The top plate of a steered wheel fork, hung under a slewing ring. Datum: the steering axis and the ring's lower face; 0° points right, 90° forward.

- The ring is held by eight M10 x 35 screws on a 222 mm circle, 15 mm of each reaching past its face, and two 8 mm dowels on the same circle at 90° and 270°. Inside 189 mm it doesn't touch.
- The fork's plates are welded underneath.
- The wheel brings up to 9.2 kN upward, and 3.5 kN sideways at the floor, 399 mm below the ring.
- Six leads up to 10 mm thick rise through the middle, in a fore-and-aft row 56 mm long. Their 86 mm clamp takes two M5 screws at 35 mm left and right.
- A 12 mm inductive switch looks down at radius 143 mm, 165°, from 2 mm above. It must see steel over the whole 90° left lock, and lose it at straight ahead.
- 150 a year.

The sideways force makes 1.4 kNm at the ring, about 3.1 kN on the most loaded of eight screws. They need good threads, so I start from 20 mm S355 plate, cut by laser to a 250 mm disc. After facing, 19 mm remains, and the screws use 15 mm of it.

Welding the fork pulls the plate out of flat. The ring's seat is therefore faced afterwards, and the holes for screws and dowels are finished then too. Only the outer band is faced. A 180 mm centre stays as rolled, 1 mm proud, where the ring doesn't touch.

The leads pass through a rounded slot of 52 x 76 mm, with the clamp's M5 threads beside it.

The switch's vane is part of the disc, so it can't slip. It reaches out to radius 152 mm from 70° to 165°. Its end lies under the switch at straight ahead, and its 95° covers the whole left lock.

CAD program (CadQuery, mm):

```python
"""Crown plate; z = 0 on its underside, so the ring's lower face lies at z = 19."""

import math
import cadquery as cq

SIDES = (-1, 1)
CLEAR = {3: 3.4, 4: 4.5, 5: 5.5, 6: 6.6, 8: 9, 10: 11, 12: 13.5, 16: 17.5}  # ISO 273, medium
FACING = 1  # comes off the slewing ring's seat after welding
DOWEL_HOLE = {8: 7.98, 10: 9.98}  # undersize dowel reamers
CROWN_T = 20 - FACING
CROWN_D = 250
RING_OUTER_PCD, RING_BOLTS = 222, 8
RELIEF_WAY = (52, 76, 12)
RELIEF_SCREWS = [(s * 35, 0) for s in SIDES]
CROWN_BOSS, CROWN_TOOLING = 180, [(-62, 0), (0, -62), (0, 62)]
CROWN_DOWELS = [(0, s * RING_OUTER_PCD / 2) for s in SIDES]
HOME_ANGLE = 165
VANE_R = 152
VANE_SPAN = 95


def polar(radius, degrees):
    return (radius * math.cos(math.radians(degrees)), radius * math.sin(math.radians(degrees)))


def bolt_circle(pcd, count):
    return [polar(pcd / 2, 360 * (k + 0.5) / count) for k in range(count)]


start, rim = HOME_ANGLE - VANE_SPAN, CROWN_D / 2 - 5
vane = (
    cq.Workplane("XY")
    .moveTo(*polar(rim, start))
    .lineTo(*polar(VANE_R, start))
    .threePointArc(polar(VANE_R, start + VANE_SPAN / 2), polar(VANE_R, HOME_ANGLE))
    .lineTo(*polar(rim, HOME_ANGLE))
    .close()
    .extrude(CROWN_T)
)

width, height, radius = RELIEF_WAY
relief = cq.Sketch().rect(width, height).vertices().fillet(radius)

result = (
    cq.Workplane("XY")
    .circle(CROWN_D / 2)
    .extrude(CROWN_T)
    .union(vane)
    .faces(">Z")
    .workplane(origin=(0, 0, 0))
    .circle(CROWN_BOSS / 2)
    .extrude(FACING)  # left as rolled inside the ring
    .faces(">Z")
    .workplane(origin=(0, 0, 0))
    .placeSketch(relief)
    .cutThruAll()
    .faces(">Z")
    .workplane(origin=(0, 0, 0))
    .pushPoints(RELIEF_SCREWS)
    .hole(5)
    .pushPoints(CROWN_TOOLING)
    .hole(CLEAR[6])
    .pushPoints(bolt_circle(RING_OUTER_PCD, RING_BOLTS))
    .hole(10)
    .pushPoints(CROWN_DOWELS)
    .hole(DOWEL_HOLE[8])
)
```
